- Job: keep the arc off a copper conductor that is folded back under the fixed contact. Only the contact tip and the arc runner may stay bare.
- Datum: u from the breaker's lower end, h from the panel, x from the pole's centre line.
- Conductor: 21 mm wide, top face at h = 19, from u = 111 to 142.5.
- Contact tip: 8 mm wide, u = 121 to 131, top at h = 21.5.
- Steel runner: 14 mm wide, from u = 131.5 to 146, top at h = 20.5.
- Two 2 mm cheeks stand 24 mm apart. Each has a slot of 10.3 × 1.65 mm centred at u = 127, h = 19.85. Guides in the case pass 0.3 mm outside the cheeks at this height.
- An arc barrier stands at u = 110.4. The lowest splitter plate's underside is at h = 23.5.
- The shield is fitted with the cheeks, from above, over the finished conductor.
- Expect 1000 V DC, arcs and hot gas. We need 100,000 a year.

An arc that settled on the copper loop would burn it and miss the splitter plates. A flat insulating sheet with a cut-out for the live parts prevents this.

Vulcanised fibre insulates and doesn't melt beside an arc. The part is flat, so it is die cut from 1.5 mm sheet, which leaves the contact tip 0.9 mm proud.

- **Outline:** 23.8 × 32.4 mm covers the conductor from its fold to beyond its end, with 0.1 mm of play at each cheek.
- **Cut-out:** it is 9.2 mm wide round the tip and 15.2 mm round the runner, which leaves 0.6 mm all round. It is open at the upper end, because the runner continues past the shield.
- **Tabs:** 10 mm long, they sit in the cheeks' slots and end 0.1 mm inside the cheeks' outer faces. Heads outside would foul the case guides, so the shield is simply trapped between the cheeks.

CAD program (build123d, mm):

```python
"""Loop shield. The origin is the middle of the sheet, at x = 0, u = 127, h = 19.85; X runs along x, Y along u and Z along h."""

from build123d import *

PLAY = 0.2
CHUTE_W = 24
CHEEK_T = 2
TAB_W = 10
SHIELD_T = 1.5


def pane(w, l, *places, r=0):
    with BuildSketch() as s:
        with Locations(*places or [(0, 0)]):
            RectangleRounded(w, l, r) if r else Rectangle(w, l)
    return s.sketch


def rect(x0, x1, y0, y1, r=0):
    return pane(x1 - x0, y1 - y0, ((x0 + x1) / 2, (y0 + y1) / 2), r=r)


def pad(sketch, start, end, taper=0, plane=Plane.XY, mode=Mode.ADD):
    """Extrudes a sketch between two levels; a positive taper narrows it on the way."""
    way, level = plane.z_dir * (end - start), plane.offset(start)
    prisms = extrude(level * sketch, way.length, dir=way.normalized(), mode=Mode.PRIVATE).solids()
    if taper:
        prisms = [s.draft(s.faces().filter_by(plane, reverse=True), Plane(level.origin, z_dir=way), taper) for s in prisms]
    add(prisms, mode=mode)


def cut(sketch, start=-99, end=99, taper=0, plane=Plane.XY):
    pad(sketch, start, end, taper, plane, Mode.SUBTRACT)


with BuildPart() as p:
    pad(pane(CHUTE_W - PLAY, 32.4, r=1) + pane(CHUTE_W + 2 * CHEEK_T - PLAY, TAB_W, r=0.6), -SHIELD_T / 2, SHIELD_T / 2)
    cut(rect(-4.6, 4.6, -6.6, 20, 0.6) + rect(-7.6, 7.6, 3.9, 20, 0.6))

result = p.part
```
